Twelve power transistors on a drone's speed controller need help shedding heat. They are 3.1 mm square and stand in two rows of six, 17.2 mm either side of the board's centre, 3.9 mm apart along each row. Their tops are level, 0.8 mm above the board.

Smaller driver chips lie between the rows and must not be touched. Soft mounts, 7.5 mm across, stand at (±15.25, ±15.25) from the centre and must stay free to move. A second board hangs 4.8 mm above the transistors, with parts on its underside, so leave it at least 2 mm.

Expect about 3.5 W into this part with 20 A in each motor, and three times that for seconds. Some propeller wash passes through the bay. The craft shakes, and every gram counts. 600 a year.

The shape is the same all along the rows, so I take it as an extruded 6063-T6 profile and saw it to length. That alloy extrudes thin fins well. It is black anodised and bonded on with thermal epoxy, which needs no holes in a crowded board.

Two feet lie on the transistor rows. Between them a 0.9 mm bridge is lifted 0.5 mm, so it passes 1.3 mm above the board and over the driver chips. Ten fins stand along the top, the outer two over the feet, 0.9 mm thick with gaps of about 3.2 mm. The whole is 2.3 mm high, which leaves 2.5 mm under the upper board.

It is 38 mm wide, just past the outer edges of the transistors. The length is 21 mm, to stay 1 mm clear of the soft mounts, so the end transistors are uncovered by 0.8 mm. The temperature reached in flight has to be measured.

CAD program (FreeCAD, mm):

```python
"""Heat spreader. z = 0 is the transistors' tops, 0.8 mm above the board; the rows run along y."""

import FreeCAD as App
import Part
from FreeCAD import Vector

FET_X = 17.2
FET_W = 3.1
SINK_HALF, SINK_L, SINK_T, SINK_LIFT, SINK_H, FINS, FIN_PITCH = 19, 21, 0.9, 0.5, 2.3, 10, 4.1  # low enough to clear the parts on the second board's underside


def sink_section():
    """Two feet that lie on the MOSFETs, and between them a finned bridge over the gate drivers."""
    foot, deck = FET_X - FET_W / 2 - 0.5, SINK_LIFT + SINK_T
    half = [(foot - SINK_LIFT, SINK_LIFT), (foot, 0), (SINK_HALF, 0), (SINK_HALF, SINK_H), (SINK_HALF - SINK_T, SINK_H), (SINK_HALF - SINK_T, deck)]
    for k in reversed(range(FINS // 2 - 1)):
        x = (k + 0.5) * FIN_PITCH
        half += [(x + SINK_T / 2, deck), (x + SINK_T / 2, SINK_H), (x - SINK_T / 2, SINK_H), (x - SINK_T / 2, deck)]
    return half + [(-x, z) for x, z in reversed(half)]


points = [Vector(x, -SINK_L / 2, z) for x, z in sink_section()]
section = Part.Face(Part.makePolygon(points + points[:1]))

result = section.extrude(Vector(0, SINK_L, 0))
Part.show(result)
```
